The control panel of a robot vacuum has a row of three push keys, and this is the middle one: a finger presses it down on a silicone mat, which works a switch below and lifts the key again. Measured from the centre of the key's underside, the panel's opening ends 8.9 mm to the front and rear, the opening below the underside, into which the pressed key dips, ends 8.8 mm to the front and rear, the neighbouring keys begin 10.2 mm to each side, the panel's outer face lies 3 mm up and should look continuous, and the mat's locating post, 9.5 × 7.5 mm with 2 mm corners, stands 1.3 mm up. Allow for a 20 N jab and the odd dropped object indoors; 300,000 are needed a year.

A dropped object decides the material: polycarbonate takes a knock without cracking. The key is injection moulded as one small block, 19.6 × 17 mm, which leaves 0.4 mm to the panel and to both neighbours, and 0.3 mm to the front and rear of the opening that it dips into. At 2.9 mm high, and seated flat on the mat, it sits 0.1 mm below the panel's face, so no edge stands proud, and a 0.3 mm chamfer softens the top.

The pocket underneath is 9 × 7 mm, smaller than the mat's post by 0.25 mm a side. The silicone squeezes in and holds the key without glue or clips. The pocket is 1.6 mm deep, and 1.3 mm of plastic remains above it. The key needs that depth to rest on the mat's flat top: silicone changes its shape but not its volume, so the 1.3 mm post, squeezed from 67.8 to 59.6 mm² in section, grows to 1.48 mm. A 1.4 mm pocket would hold the key up to 0.08 mm high, only 0.02 mm below the panel's face; this one leaves 0.12 mm above the post.

The mould parts at the underside. Its edge gate must be trimmed flush, because a stub in a gap of 0.3 to 0.4 mm would make the key stick.

CAD program (build123d, mm):

```python
"""Middle key."""

import math
from build123d import *

DRAFT = 0.6
LID_T = 3
KEYS_Y, KEYS_L, KEYS_W, KEY_MID, KEY_GAP = -120, 68, 17, 20, 0.4
KEY_PEG = (9, 7, 1.4)


def rect(x0, x1, y0, y1, r=0):
    with BuildSketch(mode=Mode.PRIVATE) as sketch:
        with Locations(((x0 + x1) / 2, (y0 + y1) / 2)):
            RectangleRounded(abs(x1 - x0), abs(y1 - y0), r) if r else Rectangle(abs(x1 - x0), abs(y1 - y0))
    return sketch.face()


def oblong(length, width, r=0, at=(0, 0)):
    return rect(at[0] - length / 2, at[0] + length / 2, at[1] - width / 2, at[1] + width / 2, r)


def polar(r, angle, about=(0, 0)):
    return about[0] + r * math.cos(math.radians(angle)), about[1] + r * math.sin(math.radians(angle))


def hull(*circles, grow=0):
    """The outline round circles (centre, radius) that are given counter-clockwise."""
    circles = [(c, r + grow) for c, r in circles]
    ways = [math.degrees(math.atan2(b[1] - a[1], b[0] - a[0]) - math.acos((r - s) / math.dist(a, b))) for (a, r), (b, s) in zip(circles, circles[1:] + circles[:1])]
    edges = []
    for k, (c, r) in enumerate(circles):
        sweep_by = (ways[k] - ways[k - 1]) % 360
        edges.append(Edge.make_three_point_arc(*(polar(r, ways[k - 1] + sweep_by * f, c) for f in (0, 0.5, 1))))
        after, s = circles[(k + 1) % len(circles)]
        edges.append(Edge.make_line(polar(r, ways[k], c), polar(s, ways[k], after)))
    return Face(Wire(edges))


def slot(a, b, width):
    return hull((a, width / 2), (b, width / 2))


def prisms(sketch, start, end, draft=DRAFT, plane=Plane.XY, r=0):
    """The sketch drawn from start to end along the plane's normal, narrowing by the draft; r rounds the edges of its end."""
    solids = []
    for face in [f for part in (sketch if isinstance(sketch, list) else [sketch]) for f in part.faces()]:
        solid = Solid.extrude(face.moved(Pos(0, 0, start)), (0, 0, end - start))
        if draft:
            solid = solid.draft([f for f in solid.faces() if abs(f.normal_at().Z) < 0.5], Plane((0, 0, start), z_dir=(0, 0, end - start)), draft)
        if r:
            solid = solid.fillet(r, solid.edges().group_by(Axis.Z)[-1 if end > start else 0])
        solids.append(solid.moved(plane.location))
    return solids


def pad(sketch, start, end, draft=DRAFT, plane=Plane.XY, r=0):
    add(prisms(sketch, start, end, draft, plane, r))


def pocket(sketch, start, end, draft=DRAFT, plane=Plane.XY, r=0):
    add(prisms(sketch, start, end, draft, plane, r), mode=Mode.SUBTRACT)


def key_outline(grow=0.0):
    return slot((-(KEYS_L - KEYS_W) / 2, KEYS_Y), ((KEYS_L - KEYS_W) / 2, KEYS_Y), KEYS_W + 2 * grow)


def key_shapes(grow=0.0):
    strip = key_outline(grow).moved(Pos(0, -KEYS_Y))
    cut = KEY_MID / 2 - KEY_GAP / 2
    return (strip & rect(-cut - grow, cut + grow, -20, 20)).faces()[0], (strip & rect(cut + KEY_GAP - grow, KEYS_L, -20, 20)).faces()[0]


with BuildPart() as key:
    pad(key_shapes()[0], 0, LID_T - 0.1, 0)
    chamfer(key.edges().group_by(Axis.Z)[-1], 0.3)
    pocket(oblong(*KEY_PEG[:2], 2), 0, KEY_PEG[2] + 0.2, 0)  # the mat's post grows taller as it is squeezed

result = key.part
```
